Two halves of a dining table pull 500 mm apart, and this board fills the middle once they close on it. It must add at least 350 mm of length. 2,000 a year.

The halves are 18 mm thick and 800 mm wide, including a 1 mm edge band on each side, and the leaf must be flush with them. It rests on glides at x ±150, y ±231 from its centre. Four studs with 8 x 12 mm shanks go in below at x ±160, y ±214.5. One joint edge takes three pins and the other three sockets (8 mm shanks, 14 mm long) at mid-thickness, at y 0 and ±360; pins project 12 mm. Fittings under each joint edge use 4 mm screws that enter by 14 mm: 16 mm in at y ±29, and 36 and 56 mm in at y ±322. A 2 mm steel tongue on one half slides in under the socket edge; the pin edge carries a like tongue, which slides in under the other half.

It is stored between rails 444 mm apart. Once it is locked in, someone may press 400 N, 50 mm inside a side edge.

At 400 mm long, the leaf with its pins measures 412 mm and goes between the storage rails with 16 mm on each side. It also leaves 50 mm at each end of the opening, so it drops in without touching the pins.

The board is 18 mm MDF to match the halves, 798 mm wide before banding. The press acts 119 mm outside the glides: 400 x 119 / (400 x 18² / 6) = 2.2 MPa, which is low for MDF.

The edge bores are 7.9 mm, so the 8 mm shanks press in, and 14.5 mm deep. They leave 5 mm of board above and below. The stud bores are 13 mm deep. Screw pilots are 2.8 mm and stop 3 mm under the visible face. Both lower joint edges have a 1.5 mm bevel; on the socket edge it lets the steel tongue ride in.

All face holes are drilled from below in one setting, and the edge holes in a jig. Paint and clear lacquer protect the top and the seam edges.

CAD program (OpenSCAD, mm):

```openscad
// Leaf.

$fn = 96;

SIDES = [-1, 1];
BOARD = 18;
PILOT = 2.8;
PILOT_DEPTH = 15;
TRAY_W = 480;
TOP_W = 800;
LEAF_L = 400;
BAND_T = 1;
PIN_PITCH = 360;
PIN_BORE = 7.9;
PIN_DEPTH = 14.5;
EDGE_BEVEL = 1.5;  // under a joint edge, leads the tongue in
STUD_X = 160;
STUD_D = 14;
STUD_SHANK = 12;
STUD_PLAY = 0.5;
ALIGN_SET = 16;
ALIGN_PITCH = 58;
LATCH_Y = 322;
LATCH_SET = 16;
BASE_SCREW_X = [-20, -40];
STUD_Y = TRAY_W / 2 - BOARD - STUD_PLAY - STUD_D / 2;
EPS = 0.01;

LEAF_STUDS = [for (i = SIDES, j = SIDES) [i * STUD_X, j * STUD_Y]];
EDGE_PINS = [for (j = [-1, 0, 1]) j * PIN_PITCH];
ALIGN_HOLES = [
    for (i = SIDES, j = SIDES)
        [i * (LEAF_L / 2 - ALIGN_SET), j * ALIGN_PITCH / 2]
];
LATCH_HOLES = [
    for (i = SIDES, j = SIDES, x = BASE_SCREW_X)
        [i * (LEAF_L / 2 - LATCH_SET + x), j * LATCH_Y]
];
EDGE_PILOTS = concat(ALIGN_HOLES, LATCH_HOLES);

// Blind hole that opens at z = 0 and runs up
module bore(d, depth) {
    translate([0, 0, -EPS])
        cylinder(d = d, h = depth + EPS);
}

// Board with both lower end edges bevelled
module board() {
    rotate([90, 0, 0])
        linear_extrude(height = TOP_W - 2 * BAND_T, center = true)
            polygon([
                [-LEAF_L / 2 + EDGE_BEVEL, 0],
                [LEAF_L / 2 - EDGE_BEVEL, 0],
                [LEAF_L / 2, EDGE_BEVEL],
                [LEAF_L / 2, BOARD],
                [-LEAF_L / 2, BOARD],
                [-LEAF_L / 2, EDGE_BEVEL]
            ]);
}

module leaf() {
    difference() {
        board();

        for (side = SIDES, y = EDGE_PINS)
            translate([side * LEAF_L / 2, y, BOARD / 2])
                rotate([0, -side * 90, 0])
                    bore(PIN_BORE, PIN_DEPTH);

        for (p = EDGE_PILOTS)
            translate(p)
                bore(PILOT, PILOT_DEPTH);

        for (p = LEAF_STUDS)
            translate(p)
                bore(PIN_BORE, STUD_SHANK + 1);
    }
}

leaf();
```
